- Short strut in the side frame that carries a vehicle's front head. It ties a level member to a sloping one above it.
- Datum: the top face of the level member, on the strut's vertical axis.
- The sloping member's underside crosses that axis 541 mm up, and rises toward the rear at 40 degrees.
- Both members are mild steel square tubes, 40 mm wide, in the same vertical plane.
- Load: 2.2 kN along the strut. This is half of a 300 kg head with a jolt of 0.5 g.
- Greenhouse air, soil splashes.
- Ten a year, two per vehicle.

Strength hardly matters here. A 40 × 40 × 3 mm tube has 421 mm² of steel, so 2.2 kN makes 5 MPa, and at this length buckling is far off. The section follows from the joints: with the same width as both neighbours, the strut's sides lie flush with theirs and the welds can run all round.

The lower end is sawn square. The upper end is cut at 40 degrees, so it meets the sloping tube's underside without a gap. That makes the rear side 557 mm long and the front side 524 mm.

Two saw cuts in stock tube finish the part. It needs no holes, and is powder coated with the frame after welding.

The part in build123d (millimetres):

```python
"""Upper post, drawn lying down: X runs up the post from the level member's top face, and Z points to the front."""

import math
from build123d import *

DECK_Z = 620
DECK_T = 5
DECK_RAIL = (60, 60, 4)
DECK_RAIL_Z = DECK_Z - DECK_T - DECK_RAIL[1] / 2
TUBE = (40, 40, 3)
HALF = TUBE[0] / 2
FOOT_X = -1350
KNEE_Z = 320
SLOPE = 40
POST_X = -335
CUT = Mode.SUBTRACT


def box_tube(size, x0, x1):
    """Box section (wide, high, wall) along X."""
    wide, high, wall = size
    with BuildSketch(Plane.YZ.offset(x0)) as section:
        RectangleRounded(wide, high, 2 * wall)
        RectangleRounded(wide - 2 * wall, high - 2 * wall, wall, mode=CUT)
    extrude(section.sketch, x1 - x0)


def mitre(x, angle, keep):
    """Saw cut through the axis at x, which leans toward +X at the top by the angle. keep: 1 for what lies beyond it, -1 for what lies before."""
    a = math.radians(angle)
    split(bisect_by=Plane((x, 0, 0), z_dir=(keep * math.cos(a), 0, -keep * math.sin(a))))


def diagonal_z(x, face=0):
    """Height of the diagonal's axis at x, or of its upper (1) or lower (-1) face."""
    a = math.radians(SLOPE)
    return KNEE_Z + (x - FOOT_X) * math.tan(a) + face * HALF / math.cos(a)


size = TUBE
length = diagonal_z(POST_X, -1) - DECK_RAIL_Z - HALF
start = 0
end = -SLOPE

with BuildPart() as tube:
    box_tube(size, -size[1], length + size[1])
    mitre(0, start, 1)
    mitre(length, end, -1)

result = tube.part
```
